An overhead breaker is switched from the floor with a hooked pole. Design the arm that the pole pulls. Heights are from the arm's pivot axis at mid-throw.
- The arm is joined for good to a steel boss, 38 wide and 16 high, centred on the axis. The boss's outer face is 39 off the box's wall.
- An M6 screw with a spring washer passes through both on the axis.
- The pole's hook needs a 22 mm round opening that stands clear above the box's cover, whose top is at 87.
- Nothing may rise above 238.
- The breaker needs 7.2 N m; the pole should need well under 100 N.
- People yank with 150 N, mainly along the arm's swing, and the pole is rarely quite in line.
- The swing is 14 degrees each way. Indoor air.
- Make 2,000 a year.

With the boss already holding the arm off the wall, the arm can be a flat plate: 3 mm S355, laser cut, welded to the boss and then zinc plated.

The eye is 161 mm from the axis. That takes 7.2 / 0.161 = 45 N before friction, under half the limit. The top reaches 180 mm, well within 238, and the eye stands clear of the cover.

The arm is 38 mm wide, like the boss. A yank bends it edgewise where it leaves the boss: 150 N x 153 mm / 722 mm³ = 32 MPa. The large margin is for a pole that pulls out of line, because the plate is far weaker flatwise.

Round the 22 mm eye there is 8 mm of steel. Below the axis the plate runs on to 16 mm, 8 past the boss, which leaves a ledge for a fillet weld on that side as well. A 6.6 mm hole passes the screw.

The part in CadQuery (millimetres):

```python
"""Handle."""

import cadquery as cq

PLATE = 3
CLEAR = {4: 4.5, 5: 5.5, 6: 6.6}  # clearance holes
HANDLE_W, HANDLE_L, HANDLE_OUT, EYE_D = 38, 161, 42, 22
BOSS_W = 16


handle = (
    cq.Workplane("XY", origin=(0, 0, HANDLE_OUT))
    .moveTo(-HANDLE_W / 2, -BOSS_W)
    .lineTo(HANDLE_W / 2, -BOSS_W)
    .lineTo(HANDLE_W / 2, HANDLE_L)
    .threePointArc((0, HANDLE_L + HANDLE_W / 2), (-HANDLE_W / 2, HANDLE_L))
    .close()
    .moveTo(0, 0)
    .circle(CLEAR[6] / 2)
    .moveTo(0, HANDLE_L)
    .circle(EYE_D / 2)
    .extrude(-PLATE)
    .edges("|Z")
    .edges("<Y")
    .fillet(3)
)

result = handle
```
